On top of a robot's turret, the cables come up through a round hole in the deck. Spatter must not fall through it onto the cables and the seal below.
- The hole is 56 mm across.
- In its middle stands a harness, 28 mm thick. A steel strip, 26 mm wide and 5 mm thick, runs up against one side of it.
- At 8 mm above the hole's lower edge the strip bends outward, and lies across the deck from there.
- Harness and strip are in place first, and turn with the deck.
- It must go in by hand, without tools.
- 1,500 a year.

Harness and strip are already there, so the part has to open on one side. I cut it as a horseshoe from 8 mm NBR sheet, which fills the height up to the underside of the bent strip.

The outside is 57 mm, 1 mm over the hole, so it holds by its own squeeze. The bore is 28 mm and rests against the harness. The gap is 26 mm wide, like the strip, which stands in it; the strip's bent foot covers the gap behind the strip from above, so no second rubber piece is needed there.

The 26 mm gap ends at the strip's face, 14 mm from the centre. If it ran on to the bore, two corners between the flat strip and the round harness would stay open right through, each 13 mm long and up to 14 − √(14² − 13²) = 8.8 mm wide. So the mouth from the strip's face to the bore is only 14 mm wide. Two lips fill the corners, down to slits at most 14 − √(14² − 7²) = 1.9 mm wide, and the legs are spread by 14 mm to pass the harness. Much spatter is finer than these slits, so butyl putty is pressed into both by hand once the rubber is in.

A steel-rule die cuts the shape in one stroke. The corners at the roots of the lips have 0.5 mm radii, so they don't tear when the legs are spread round the harness; the strip's edges press into them by 0.2 mm. The legs' outer corners stay sharp, since round ones would leave holes beside the strip's foot.

The part in build123d (millimetres):

```python
"""Deck grommet. A horseshoe round the harness; the steel strip (the driver) stands in its gap"""

from collections import namedtuple
from build123d import *

def grid(us, vs):
    return [(u, v) for u in us for v in vs]


Clamp = namedtuple("Clamp", "bundle holes length")
TRUNK_CLAMP = Clamp(28, grid((-27, 27), (0,)), 70)
TUBE_TOP = 286
DECK_HOLE, DECK_HOLE_Z, DECK_TOP = 56, TUBE_TOP + 2, 296  # a grommet closes the deck round the harness
DRIVER_W = 26
MOUTH_W, LIP_ROOT = 14, 0.5  # between the two lips that fill the corners beside the harness; the radius at their roots

with BuildPart() as grommet:
    with BuildSketch():
        Circle(DECK_HOLE / 2 + 0.5)
        Circle(TRUNK_CLAMP.bundle / 2, mode=Mode.SUBTRACT)
        Rectangle(DECK_HOLE, MOUTH_W, align=(Align.MAX, Align.CENTER), mode=Mode.SUBTRACT)
        with Locations((-TRUNK_CLAMP.bundle / 2, 0)):  # the strip's face
            RectangleRounded(DECK_HOLE, DRIVER_W, LIP_ROOT, align=(Align.MAX, Align.CENTER), mode=Mode.SUBTRACT)
    extrude(amount=DECK_TOP - DECK_HOLE_Z)

result = grommet.part
```
